- Leads exhaust gas from a muffler, out past an engine bridge and aft, to end beyond the mower's deck and below its top.
- Datum: centre of the muffler's outlet, which faces down; x aft, y to the right, z up.
- Outlet: 27 mm bore. A separate 5 mm flange with a 30.3 mm hole fits under it.
- Deck top: z −146. Its edge passes x 405 at y 120.
- Engine bridge: from x 30 aft, wall at y −40, foot out to y 20 at z −142.
- A hanger stands on the deck from y 152 outward, between x 166 and 266. A gearbox lies beyond y 170.
- A support stands at x 335, y 120, with its seat's centre at z −113.
- Gas: about 0.033 m³/s hot. Engine vibration; rain.
- 300 a year.

The route turns in three planes, so one bent tube is simpler than welded elbows and leaves no seams to crack. I use S235, 30 × 1.5 mm. It fits the flange's hole and keeps the outlet's 27 mm bore. The gas runs at 0.033 / 0.000573 = 58 m/s.

From the outlet it drops to z −113. It then runs out at 45° to y 120, clear of the bridge's foot, and straight aft over the support. Its underside stays 18 mm above the deck.

At x 405, the deck's edge, it dips by 20°. It ends at x 508 with its centre 5 mm below the deck's top, so gas and rain go down.

All three bends have a radius of 60 mm, twice the diameter, made on a mandrel with one tool. At least 50 mm of straight tube lies beside each for the clamp. It is painted after welding, with heat-resistant silicone paint, since ordinary paint would burn off and let the rain rust it.

The part in CadQuery (millimetres):

```python
"""Tailpipe. Its origin is the centre of the muffler's outlet.

The places among the sizes below are measured from the mower's own origin, from which the outlet lies at EXHAUST.
"""

from math import cos, radians, sin, tan
import cadquery as cq

MUFFLER_Y = 165
EXHAUST = (-85, MUFFLER_Y, 308)
EXHAUST_ANGLE = 45
PIPE_D, PIPE_WALL, PIPE_R, PIPE_Y, PIPE_Z, PIPE_DIP = 30, 1.5, 60, 285, 195, (320, 110, 20)  # the dip: its start, length and angle


def polar(r, angle, about=(0, 0)):
    return about[0] + r * cos(radians(angle)), about[1] + r * sin(radians(angle))


def pipe_corners():
    """The tailpipe's line from the muffler's outlet: down, out past the bridge, aft over the deck, and down past its edge."""
    y, z, dip = PIPE_Y - EXHAUST[1], PIPE_Z - EXHAUST[2], PIPE_DIP[0] - EXHAUST[0]
    end = polar(PIPE_DIP[1], -PIPE_DIP[2], (dip, z))
    return [(0, 0, -1), (0, 0, z), (y / tan(radians(EXHAUST_ANGLE)), y, z), (dip, y, z), (end[0], y, end[1])]


line = pipe_corners()
path = cq.Wire.makePolygon([cq.Vector(*p) for p in line]).fillet(PIPE_R)
result = (
    cq.Workplane("XY", origin=line[0])
    .circle(PIPE_D / 2)
    .circle(PIPE_D / 2 - PIPE_WALL)
    .sweep(path)
)
```
